The open end of a square vacuum chamber needs bracing against 1 bar from outside. The chamber is welded 304, 238.1 mm square outside with 10.8 mm corner radii and walls 4.76 mm thick, and its size scatters a little from welding. This part braces the floor and one side wall; a second piece covers the other two and meets it at two opposite corners. It also carries the chamber's front: M5 bolts come in from the front, 92 mm either side of the chamber's axis and 146 mm below it, with about 160 N on each. A jacket 374 mm square inside surrounds everything. The walls reach 275 °C. Make 600 a year.

A closed ring would have to fit a welded box that is never quite to size. An L-shaped angle can be clamped hard against two walls, and its mitred ends are there to let the second piece close up whatever gap is left. Mitres that touch round a chamber of exactly 238.1 mm would meet on a smaller one before the angles reach the walls: 1 mm under size each way brings them 1.41 mm closer, measured square to the cut. So both mitres of this piece are cut back 1.5 mm, and such a chamber can still be clamped. On a chamber 1 mm over size each way, inside edges that follow the chamber's corners at the two ends would hook round them and hold the angle 1.3 mm off its walls. So the inside edges of both legs run straight on to the mitres; only the corner between the legs keeps its 10.8 mm radius. The second piece's designer is asked to run its inside edges straight to the mitres too, and to leave those mitres on the chamber's diagonal. Weld fills the gap that stays at the mitres, 1.5 mm on a chamber to size and 2.9 mm on one 1 mm over size each way.

It is laser-cut from 4.76 mm 304, the same metal as the chamber, so it welds readily and grows with it. Standing on edge, its 20 mm depth gives 4.76 x 20³/12 = 3,170 mm⁴. The wall has 9 mm⁴ per millimetre of length, so the rib is worth 350 mm of plain wall.

Both bolt points lie below the floor leg, so two rounded ears, 24 mm wide, reach down from it. They belong to this one piece, which fixes their spacing before any welding. Their M5 holes are drilled and tapped in a jig.

The part in build123d (millimetres):

```python
"""Rib. The chamber's axis is z, which points to the rear from the rib's front face; y is up."""

from build123d import *

SIDES = (-1, 1)
CHAMBER_IN = 228.6
WALL, WALL_R = 4.76, 6
CHAMBER_OUT = CHAMBER_IN + 2 * WALL
RIB_OUT = 278
MITRE_GAP = 1.5  # a chamber 1 mm under size each way takes up 1.41 of it
EAR_Y, EAR_DROP, EAR_W, EAR_BOLT = 92, 146, 24, 5  # the ears' bolts, beside and under the axis
EARS = [(s * EAR_Y, -EAR_DROP) for s in SIDES]


def eared(size, more=0):
    """Outline of the whole rib, with the two ears that take the bolts."""
    with BuildSketch() as sketch:
        RectangleRounded(size + more, size + more, WALL_R + WALL)
        with Locations([(u, v + EAR_W) for u, v in EARS]):
            SlotCenterToCenter(2 * EAR_W, EAR_W + more, rotation=90)
    return sketch.sketch


def chamber_outline():
    """Left square at the two mitres, so that the legs don't hook round the corners of a chamber over size."""
    with BuildSketch() as sketch:
        Rectangle(CHAMBER_OUT, CHAMBER_OUT)
        fillet(sketch.vertices().filter_by(lambda corner: corner.X * corner.Y > 0), WALL_R + WALL)
    return sketch.sketch


RIB_WAY = Vector(0, 1, 1).normalized()  # across the rib's two mitres; its Y and Z are the sketch's x and y


def rib_angle(keep):
    """The rib braces the chamber's open end. Its two angles are clamped to the walls as these come from welding, and their mitres take up the scatter; the inside edges run straight to them."""
    with BuildPart() as part:
        with BuildSketch():
            add(eared(RIB_OUT))
            add(chamber_outline(), mode=Mode.SUBTRACT)
            split(bisect_by=Plane((0, 0, 0), z_dir=(RIB_WAY.Y, RIB_WAY.Z, 0)), keep=keep)
        extrude(amount=WALL)
    return part.part


with BuildPart() as part:
    add(rib_angle(Keep.BOTTOM))
    # only this piece's mitres are cut back; the second piece's stay on the diagonal
    split(bisect_by=Plane((-MITRE_GAP * RIB_WAY.Y, -MITRE_GAP * RIB_WAY.Z, 0), z_dir=(RIB_WAY.Y, RIB_WAY.Z, 0)), keep=Keep.BOTTOM)
    with Locations(EARS):
        Hole(EAR_BOLT / 2)  # tapped

result = part.part
```
